At each end of a squeegee, a plastic guide roller rolls along walls and shelves on an upright axis. Please design the fixed axle that it turns on.

Zero height is the top of the steel plate below. The roller has a 14 mm bore through a web 15 mm thick, and its flat underside must run at 8 mm. An M8 bolt runs down the axis into the plate and clamps a cap, the axle and the plate together with up to 10 kN. The roller must still turn freely under the cap.

In the worst case the machine leans on the roller with its drives' peak thrust, 625 N sideways, at a height of 19.5 mm. Dirty water and grit get in, and there is no lubrication. We build 600 a year.

The bolt's force has to pass beside the roller, not through it. So the axle is a turned sleeve slightly longer than the web: the journal is 15.3 mm high for a 15 mm web, which leaves 0.3 mm of play however hard the bolt is tightened.

The journal is 13.8 mm in diameter, 0.2 mm under the roller's bore. Below it a collar of 22 mm diameter and 8 mm height sets the running height and spreads the load on the plate. The bore is 8.4 mm for the M8 bolt.

At the journal's root, 625 N act on a lever of 11.5 mm: 7,190 N mm on 223 mm³, or 32 MPa. The clamping force is the harder case. On the upper end, chamfered to 12.8 mm, 10 kN act on 73 mm², or 137 MPa. Stainless 304 bears that and doesn't rust against the roller. It is turned from bar in two chuckings.

The model, in FreeCAD:

```python
"""Roller axle."""

import FreeCAD as App
import Part
from FreeCAD import Vector

BLADE_H = 60
CARRIER_T = 8
ROLLER_Z = 76
ROLLER_H = 23


def spun(profile):
    """Revolves a profile of radius and height about z."""
    points = [Vector(r, 0, z) for r, z in profile]
    face = Part.Face(Part.makePolygon(points + points[:1]))
    return face.revolve(Vector(0, 0, 0), Vector(0, 0, 1), 360)


CARRIER_TOP = BLADE_H + CARRIER_T
ROLLER_WEB = ROLLER_H - 8
AXLE_TOP = ROLLER_Z + ROLLER_WEB + 0.3 - CARRIER_TOP
ROLLER_AXLE = [(4.2, 0), (10.5, 0), (11, 0.5), (11, ROLLER_Z - CARRIER_TOP), (6.9, ROLLER_Z - CARRIER_TOP), (6.9, AXLE_TOP - 0.5), (6.4, AXLE_TOP), (4.2, AXLE_TOP)]

result = spun(ROLLER_AXLE)
Part.show(result)
```
